The cables to a milling machine's moving head run in a plastic drag chain, 21 mm wide, and this part carries the chain's lower run above the guides. It is held to a flat wall by three M5 screws in a level row, 110 mm apart; from the middle screw and the wall's face, the chain runs 23 mm lower with its centre 25.5 mm out, its fixed end takes two M3 screws 101 mm to the right, 21.5 and 29.5 mm out, and the point where it lifts off into its bend travels from 105 mm left to 53 mm right. Bearing blocks pass 29 mm below the screws and the head passes 45.5 mm from the wall, a hand may lean on the outer edge with 20 N, and each of the 200 machines a year has one.

Only 6 mm lies between the chain's running surface and the bearing blocks, so the floor has to be thin and without ribs. It is 1.5 mm 5052, laser-cut, with a single bend: a floor 40.5 mm deep and an upstand against the wall. That leaves 5 mm to the head and 4.5 mm above the blocks, but only 2.5 mm at the chain's fixed end, where M3 x 6 screws through its 2.5 mm sole reach 2 mm below the floor; they must be no longer.

The tray is 240 mm long, from 120 mm left of the middle screw to 120 mm right. The chain's lower run and its fixed end always lie on it; only the bend itself overhangs, by 20 mm at the far left.

Between the screws the upstand is cut down to about 11 mm, leaving three tabs. If one 22 mm end tab alone takes the 20 N push, 20 x 40.5/8.25 gives 98 MPa, about half of yield.

The chain's M3 screws go into clinch nuts, since 1.5 mm of aluminium holds only three turns of thread. Powder coating gives the chain a smooth floor.

The model, in build123d:

```python
"""Chain tray. Carries the drag chain above the guides; three M5 screws hold it to the wall.
The origin is the machine's: the middle screw meets the wall's face at (-55, 159.5, 415), with x to the right, y toward the wall and z up."""

from build123d import *

SHEET, BEND_R = 1.5, 1.5
WALL_Y = 161
CELL = 20
BEAM_ZS, WALL_SCREW_XS = (265, 405), (-165, -55, 55, 165)
PORTS = (-CELL / 2, CELL / 2)
PANEL_SLOT_ZS = (BEAM_ZS[0] + PORTS[0], BEAM_ZS[1] + PORTS[1])
HEAD_X = -18
CHAIN_R = 28
CHAIN_SIZE = (21, 15)
CHAIN_END_LIFT = 4.5
CHAIN_HOLES = [(10, -4), (10, 4)]
CHAIN_X = 36
CHAIN_HEAD_X = HEAD_X + 14
CHAIN_Y = 134
TRAY_Y, TRAY_Z, TRAY_TOP_Z, TRAY_SPAN, TRAY_NOTCH = 119, 392, 424, (-175, 65), (86, 22)
CHAIN_Z = TRAY_Z + CHAIN_SIZE[1] / 2 + CHAIN_R
CARRIER_Z = CHAIN_Z + CHAIN_R + CHAIN_SIZE[1] / 2 + CHAIN_END_LIFT
CLEAR = {3: 3.4, 4: 4.5, 5: 5.5}
CLINCH = {3: (4.2, 6.3, 1.5), 4: (5.4, 7.9, 2)}  # hole, body, height
RIGHT = (1, 0, 0)
LEFT = (-1, 0, 0)
BACK = (0, 1, 0)
DOWN = (0, 0, -1)
BELOW = (Align.CENTER, Align.CENTER, Align.MAX)


def at(point, z_dir, x_dir=None):
    """A place on a face, with z pointing out of it."""
    return Plane(origin=point, x_dir=x_dir, z_dir=z_dir).location


def from_behind(spot, y):
    """A place that faces the rear, with y upward."""
    return at((spot[0], y, spot[1]), BACK, LEFT)


def drill(places, d, depth):
    with Locations(*places):
        Cylinder(d / 2, depth, align=BELOW, mode=Mode.SUBTRACT)


def rounded(points):
    """A sketch through (u, v) or (u, v, corner radius)."""
    with BuildSketch(mode=Mode.PRIVATE) as outline:
        with BuildLine():
            Polyline(*[p[:2] for p in points], close=True)
        make_face()
        for u, v, radius in (p for p in points if len(p) == 3):
            fillet(outline.vertices().sort_by_distance((u, v, 0))[0], radius)
    return outline.sketch


def bent(points, thickness=SHEET):
    """The section of a sheet that lies to the left of a line; a third number is a bend's inner radius."""
    line = [Vector(*p[:2]) for p in points]
    ways = [(b - a).normalized() for a, b in zip(line, line[1:])]
    near, far = [], []
    for point, spot, before, after in zip(points, line, ways[:1] + ways, ways + ways[-1:]):
        other = spot + Vector(-before.Y - after.Y, before.X + after.X) * (thickness / (1 + before.dot(after)))
        inner, turn = point[2] if len(point) == 3 else BEND_R, before.cross(after).Z
        near.append((spot.X, spot.Y, inner + thickness * (turn > 0))[:3 if turn else 2])
        far.append((other.X, other.Y, inner + thickness * (turn < 0))[:3 if turn else 2])
    return rounded(near + far[::-1])


FIXED_END, MOVING_END = Pos(CHAIN_X, CHAIN_Y, TRAY_Z), at((CHAIN_HEAD_X, CHAIN_Y, CARRIER_Z), DOWN, RIGHT)
TRAY_HOLES, CARRIER_HOLES = ([end * Pos(*hole) for hole in CHAIN_HOLES] for end in (FIXED_END, MOVING_END))

(left, right), back, under, screw_xs = TRAY_SPAN, WALL_Y - SHEET, TRAY_Z - SHEET, WALL_SCREW_XS[:3]
with BuildPart() as tray:
    extrude(Plane.YZ.offset(left) * bent([(TRAY_Y, under), (back, under), (back, TRAY_TOP_Z)]), amount=right - left, dir=RIGHT)
    with BuildSketch(*[Plane(from_behind(((a + b) / 2, TRAY_TOP_Z), back)) for a, b in zip(screw_xs, screw_xs[1:])]):
        RectangleRounded(TRAY_NOTCH[0], 2 * TRAY_NOTCH[1], 4)
    extrude(amount=-SHEET, mode=Mode.SUBTRACT)
    drill([from_behind((x, PANEL_SLOT_ZS[1]), back) for x in screw_xs], CLEAR[5], SHEET)
    drill(TRAY_HOLES, CLINCH[3][0], SHEET)

result = tray.part
```
